Dust must stay out of a robot's control cabinet although one side wall is removable. Behind that wall sits the frame asked for here, which carries its screws and seal.

- It closes the gap to a steel tube opening of 483.8 × 305.9 mm and is fixed there for good.
- The removable wall is held by ten M4 screws, all 9 mm in from the opening's edges: four along the top, four along the bottom, and one halfway up each side.
- The seal is a self-adhesive foam strip, 10 mm wide and 3 mm thick, to be squeezed to about 2 mm.
- A clear service opening of at least 400 × 230 mm must remain.
- 300 are needed a year.

The seal needs one flat, unbroken track. Four welded strips would waste less sheet, but leave a joint at each corner of the foam. I laser-cut the frame whole from 1.9 mm DC01 and weld it into the opening. Exactly as large as that opening, it would have no play and would jam wherever the welded tubes stand a little close. So its outside is 0.5 mm smaller on each side, 482.8 × 304.9 mm; weld and sealant close the gap.

Its border is 23.5 mm wide, which leaves 436 × 258 mm clear. The width follows from what lies across it. The screws stand 9 mm from the opening's edge, so 8.5 mm from that of the frame. The foam takes the inner 10 mm, so it runs inside every screw and stops the dust that creeps in round the wall's edge.

The sheet would hold fewer than three turns of M4. Instead I cut ten 7.1 mm holes for pressed-in threaded standoffs, 4 mm high. They give a proper thread and also stop the cover: 4 mm less the sheet's 1.9 leaves 2.1 mm for the foam, however hard the screws are tightened. They are open right through, though, so each bore leads past the foam into the cabinet. Only its screw closes it, and none of the ten may be left out.

CAD program (build123d, mm):

```python
"""Side frame."""

import math
from collections import namedtuple
from build123d import *

PEDESTAL_H = 490
SIDE = 560
TUBE = 38.1
PLATE_T = 15.88
RAIL_LOW = 92
SPAN = SIDE - 2 * TUBE
SILL, LINTEL = RAIL_LOW + TUBE, PEDESTAL_H - PLATE_T - TUBE
BAY_H = LINTEL - SILL
SHEET = 1.9
SIDE_FRAME = 24  # from the opening's edge to the frame's inner edge
SIDE_FRAME_PLAY = 0.5  # on each side, so that the frame goes in between the welded tubes
SIDE_SCREW_IN = 9
STANDOFF_HOLE = 7.1
PITCH = {3: 0.5, 4: 0.7, 5: 0.8, 6: 1, 8: 1.25, 10: 1.5, 12: 1.75}  # ISO 261, coarse
POINT = 140
Holes = namedtuple("Holes", "name plane points d depth kind through seat cone pitch point", defaults=("drill", False, None, 0, 0, POINT))


def tan(angle):
    return math.tan(math.radians(angle))


def above(z):
    return Plane.XY.offset(z)


def tap_drill(holes):
    """Pitch, core size and drilled depth of a tapped hole."""
    pitch = holes.pitch or PITCH[holes.d]
    return pitch, round(holes.d - pitch + 0.01, 1), holes.depth + 2.5 * pitch


def turned(*points):
    """A solid of revolution about Z through (radius, z); a third number rounds that corner."""
    with BuildPart() as part:
        revolve(Plane.XZ * outline(*points), Axis.Z)
    return part.part


def outline(*points):
    """A polygon through (x, y); a third number rounds that corner."""
    if sum(a[0] * b[1] - a[1] * b[0] for a, b in zip(points, points[1:] + points[:1])) < 0:
        points = points[::-1]
    with BuildSketch() as sketch:
        Polygon(*[p[:2] for p in points], align=None)
        for p in points:
            if len(p) > 2:
                fillet(sketch.vertices().sort_by_distance((*p[:2], 0))[0], p[2])
    return sketch.sketch


def cut(*shapes):
    add(list(shapes), mode=Mode.SUBTRACT)


def drill(*groups):
    """Drills, taps or reams each group of holes into the part being built."""
    for h in groups:
        r, top = h.d / 2, 4
        if h.through:
            wall = [(r, -h.depth - 1.5), (0, -h.depth - 1.5)]
        elif h.kind == "tap":
            _, core, deep = tap_drill(h)
            wall = [(r, -h.depth), (core / 2, -h.depth), (core / 2, -deep), (0, -deep - core / 2 / tan(h.point / 2))]
        elif h.kind == "ream" and h.point == POINT:
            wall = [(r, -h.depth), (r - 0.1, -h.depth), (r - 0.1, -h.depth - 1), (0, -h.depth - 1 - (r - 0.1) / tan(h.point / 2))]
        else:
            wall = [(r, -h.depth), (0, -h.depth - r / tan(h.point / 2))]
        if h.seat:
            mouth = [(h.seat[0] / 2, top), (h.seat[0] / 2, -h.seat[1]), (r, -h.seat[1])]
        elif h.cone:
            mouth = [(h.cone / 2, top), (h.cone / 2, 0), (r, r - h.cone / 2)]
        else:
            mouth = [(r, top)]
        tool = turned((0, top), *mouth, *wall)
        cut(*[h.plane.location * Pos(x, y) * tool for x, y in h.points])


def border(inset, wide, thick):
    """A closed strip that runs round inside the opening, at an inset from its edges."""
    with BuildPart() as strip:
        with BuildSketch():
            Rectangle(SPAN - 2 * inset, BAY_H - 2 * inset)
            RectangleRounded(SPAN - 2 * (inset + wide), BAY_H - 2 * (inset + wide), 3, mode=Mode.SUBTRACT)
        extrude(amount=thick)
    return strip.part


SIDE_SCREWS = [(x * (SPAN / 2 - SIDE_SCREW_IN), y * (BAY_H / 2 - SIDE_SCREW_IN)) for x in (-1, -1 / 3, 1 / 3, 1) for y in (-1, 0, 1) if y or abs(x) == 1]
SIDE_FRAME_HOLES = Holes("standoffs", above(SHEET), SIDE_SCREWS, STANDOFF_HOLE, SHEET, through=True)

with BuildPart() as frame:
    add(border(SIDE_FRAME_PLAY, SIDE_FRAME - SIDE_FRAME_PLAY, SHEET))
    drill(SIDE_FRAME_HOLES)

result = frame.part
```
